A round bar holds up an awning's cloth across its width. This part closes each end of the bar, locates a cord pulley there, and supports the strip of cloth that overhangs.

From the bar's end face and axis:
- Bar: 44 mm in diameter, with a flat underside 19 mm below the axis. Inside is a channel 20 mm wide, open from 16.5 mm below the axis to 17 mm above it at the sides.
- Pulley: 18 mm in diameter, 11 wide, on a 4 mm crosswise pin, 13 mm inside the bar and 3.5 mm above the axis. The pin is pressed into the bar.
- Cloth: runs 52 mm past the bar's end and bends over the top by up to 31 degrees. Its pull presses on the overhang with about 4 N. No edge may chafe it.
- Sun, rain, and temperatures from frost to a hot closed box.
- 4,000 a year.

The loads are small and the shape has three jobs, so it is one moulding in PA6-GF30, with a single hole drilled afterwards.

A 3 mm disc with the bar's own outline closes the end. Inward from it stand two cheeks, 3.7 mm thick and 22 mm long, which fit the channel with 0.2 mm on each side. They leave 12.2 mm between them for the 11 mm pulley. The pulley's pin passes through 4.3 mm holes in both cheeks, so it also keeps the cap in the bar and no screw is needed.

Outward runs a curved tongue, 3 mm thick and 50 mm long, that continues the top of the bar. With the disc it reaches 53 mm, 1 mm past the cloth's edge. It spans about 94 degrees of the circle, well over the cloth's bend, and its long edges are rounded. A cloth 4.1 m wide can wander sideways by more than that 1 mm, though, and the upper edge of a square end could then chafe it, so that edge is rounded to 1 mm. The tip is 2.1 mm thick, which leaves room for this. The draft is 1 degree on the cheeks and 0.5 on the tongue, so the cloth's line hardly drops.

The model, in FreeCAD:

```python
"""Crossbar cap.

z = 0 is the disc's outer face, and z runs into the bar, whose end face is at z = cap_t.
The bar's axis is at x = y = 0, with y up.
"""

import math

import FreeCAD as App
import Part
from FreeCAD import Vector

plug_draft = 1
bar_d = 44
bar_channel = 20
bar_flat = 19
bar_lip = 2.5
cap_t = 3
cheek_t = 3.7
pulley_at = (3.5, 13)
pulley_pin_hole = 4.3
tongue_length, tongue_from, tongue_draft = 50, 15, 0.5  # each cap carries the fabric out to its edge
tongue_fillet = 1
tongue_end_r = 1  # on the outer end's upper edge, which the cloth can wander over


def tongue_outline(z, inset):
    """The tongue's rounded outline at height z, drawn in by inset."""
    r_out = bar_d / 2 - inset
    r_in = bar_d / 2 - cap_t + inset
    fillet = tongue_fillet - inset
    low = tongue_from + inset

    # centres of the corner fillets, and where these meet the two arcs
    cy = low + fillet
    x_out = math.sqrt((r_out - fillet) ** 2 - cy**2)
    x_in = math.sqrt((r_in + fillet) ** 2 - cy**2)
    k_out = r_out / (r_out - fillet)
    k_in = r_in / (r_in + fillet)

    def corner(x, k):
        """Start, middle and end of a corner fillet, from the low edge to the arc."""
        centre = Vector(x, cy, z)
        start = Vector(x, low, z)
        end = Vector(x * k, cy * k, z)
        towards_middle = (start - centre) + (end - centre)
        towards_middle.normalize()
        return start, centre + towards_middle * fillet, end

    out_right, out_left = corner(x_out, k_out), corner(-x_out, k_out)
    in_right, in_left = corner(x_in, k_in), corner(-x_in, k_in)
    curves = [
        Part.LineSegment(in_right[0], out_right[0]),
        Part.Arc(*out_right),
        Part.Arc(out_right[2], Vector(0, r_out, z), out_left[2]),
        Part.Arc(*reversed(out_left)),
        Part.LineSegment(out_left[0], in_left[0]),
        Part.Arc(*in_left),
        Part.Arc(in_left[2], Vector(0, r_in, z), in_right[2]),
        Part.Arc(*reversed(in_right)),
    ]
    return Part.Wire([c.toShape() for c in curves])


def rectangle(x0, x1, y0, y1, z):
    return Part.makePolygon(
        [
            Vector(x0, y0, z),
            Vector(x1, y0, z),
            Vector(x1, y1, z),
            Vector(x0, y1, z),
            Vector(x0, y0, z),
        ]
    )


def make_cap_moulding():
    draft = math.tan(math.radians(plug_draft))
    disc = Part.makeCone(bar_d / 2, bar_d / 2 - cap_t * draft, cap_t)
    # turn the seam to the side that the flat removes
    disc.rotate(Vector(0, 0, 0), Vector(0, 0, 1), -90)
    below_flat = Part.makeBox(
        bar_d, bar_d, 3 * cap_t, Vector(-bar_d / 2, -bar_flat - bar_d, -cap_t)
    )
    below_flat.rotate(Vector(0, -bar_flat, 0), Vector(1, 0, 0), -plug_draft)
    cap = disc.cut(below_flat)

    cheek_x = bar_channel / 2 - 0.2 - cheek_t / 2
    y0, y1 = bar_lip - bar_flat + 0.2, 16
    x0, x1 = cheek_x - cheek_t / 2, cheek_x + cheek_t / 2
    cheek_length = 22
    d = cheek_length * draft
    cheek = Part.makeLoft(
        [
            rectangle(x0, x1, y0, y1, cap_t),
            rectangle(x0 + d, x1 - d, y0 + d, y1 - d, cap_t + cheek_length),
        ],
        True,
        True,
    )
    other_cheek = cheek.mirror(Vector(0, 0, 0), Vector(1, 0, 0))

    inset = tongue_length * math.tan(math.radians(tongue_draft))
    tongue = Part.makeLoft(
        [tongue_outline(0, 0), tongue_outline(-tongue_length, inset)], True, True
    )
    # a cone round the tongue, just clear of it, so that only its rounded edge cuts
    clear = 0.01
    cone = Part.makeCone(
        bar_d / 2 - inset + clear,
        bar_d / 2 + clear,
        tongue_length + 2 * clear,
        Vector(0, 0, -tongue_length - clear),
    )
    end_edges = [e for e in cone.Edges if e.CenterOfMass.z < -tongue_length]
    rounded = cone.makeFillet(tongue_end_r, end_edges)
    return cap.multiFuse([cheek, other_cheek, tongue.common(rounded)])


pulley_pin = Part.makeCylinder(
    pulley_pin_hole / 2,
    bar_d,
    Vector(-bar_d / 2, pulley_at[0], cap_t + pulley_at[1]),
    Vector(1, 0, 0),
)

result = make_cap_moulding().cut(pulley_pin).removeSplitter()
Part.show(result)
```
